Hot melt at 150 °C and 5 bar is shut off here: a 3 mm needle with a 60° point closes on this piece with about 80 N, many times a minute, and lifts 1 mm to open. Measured down from the valve body's underside, the needle's 0.6 mm tip stands at 9.7 mm when shut; the body offers an M8 x 1 thread 11 mm deep, with an 8 x 1 mm O-ring in a 10.2 mm recess round its mouth, and glue comes down round the needle. Below, a nozzle with an 8.6 mm flange and a 1.5 mm inlet seats at 12 mm, held by an M10 x 1 nut whose upper end is at 5.5 mm; the piece must unscrew for cleaning, and 300 a year are needed.

The edge that the needle strikes wears first, so the seat is a separate screwed piece of 420 stainless, turned and hardened.

A 4.5 mm bore leaves 0.75 mm all round the needle for thick glue. It ends in a 118° cone that opens into a 1.5 mm hole. The needle's steeper 60° point therefore touches only the hole's edge, 8.9 mm below the body: a narrow line seals at lower force than a wide cone. The hole matches the nozzle's inlet, and keeps the glue left in this piece below the edge to about 5 mm³.

A 12 mm hexagon, 5 mm high, takes a spanner and covers the O-ring's recess. Above it is the M8 x 1 thread, below it the M10 x 1 for the nozzle's nut. The nut stops 0.5 mm short of the hexagon, so it clamps the nozzle first. Both threads end in 1.5 mm reliefs: the upper one lets the hexagon seat on the body, the lower one lets the nut run up until it clamps the nozzle.

The part in CadQuery (millimetres):

```python
"""Valve seat. The origin is on the needle's axis, 37 above the valve body's underside; z points up."""

import math
import cadquery as cq

POINT = math.tan(math.radians(31))  # a drill's point, as a share of its radius
BODY_H = 37
SEAT_HEX, SEAT_Z, SEAT_BORE, SEAT_HOLE, SEAT_CONE = 12, (-49, -42, -27.5), 4.5, 1.5, -45


def turned(*profile):
    """Revolves (diameter, z) corners about z."""
    return (
        cq.Workplane("XZ")
        .polyline([(d / 2, z) for d, z in profile])
        .close()
        .revolve(360, (0, 0), (0, 1))
    )


low, flats, top = SEAT_Z
seat = (
    cq.Workplane("XY", origin=(0, 0, flats))
    .polygon(6, SEAT_HEX / math.cos(math.pi / 6))
    .extrude(-BODY_H - flats)
    .union(turned((0, low), (8.6, low), (10, low + 0.7), (10, flats - 1.5), (8.6, flats - 1.5), (8.6, flats), (0, flats)))
    .union(turned((0, -BODY_H), (6.7, -BODY_H), (6.7, 1.5 - BODY_H), (8, 1.5 - BODY_H), (8, top - 0.7), (6.6, top), (0, top)))
    .cut(turned((0, top), (SEAT_BORE, top), (SEAT_BORE, SEAT_CONE), (0, SEAT_CONE - SEAT_BORE / 2 * POINT)))
    .cut(cq.Workplane("XY", origin=(0, 0, low)).circle(SEAT_HOLE / 2).extrude(top - low))
)

result = seat
```
